The hollow base of a floor-mounted robot holds its cables. A round opening underneath is closed by a sheet-steel cover, and dust and splashed water must stay out (IP54).

- Opening: 400 mm diameter in a cast iron floor, painted and not machined.
- Cover: a flat disc 450 mm across and about 2.3 mm thick.
- Screws: eight M6 on a 424 mm circle.
- Round each screw sits a steel spacer, 10 mm outside and 4 mm long, which sets the gap between floor and cover. The spacers have to stay in place while the cover is offered up from below.
- The cover comes off a few times in the robot's life.
- 200 seals a year.

An unmachined casting needs a seal that fills its unevenness under light pressure from a thin cover. Closed-cell foam does that, and a flat ring can be die-cut in one stroke.

The foam is 6 mm thick. The spacers stop the cover at 4 mm, so it is squeezed by about a third, however hard the screws are turned.

The ring runs from the opening's 400 mm to the cover's 450 mm, which gives a 25 mm band. Its eight holes are 9.6 mm for 10 mm spacers, so the foam grips them, and they do not drop out when the cover is fitted overhead. About 7 mm of foam remains inside each hole and 8 mm outside, so the seal is unbroken on both sides of the screw.

The part in CadQuery (millimetres):

```python
"""Bottom gasket."""

import cadquery as cq

HATCH_D = 400
GASKET_THICK = 6
GASKET_HOLE = 9.6
HATCH_COVER_D = 450
thick = GASKET_THICK
hole_d = GASKET_HOLE
opening = HATCH_D

result = (
    cq.Workplane("XY")
    .circle(HATCH_COVER_D / 2)
    .circle(opening / 2)
    .polarArray(212, 22.5, 360, 8)
    .circle(hole_d / 2)
    .extrude(thick)
)
```
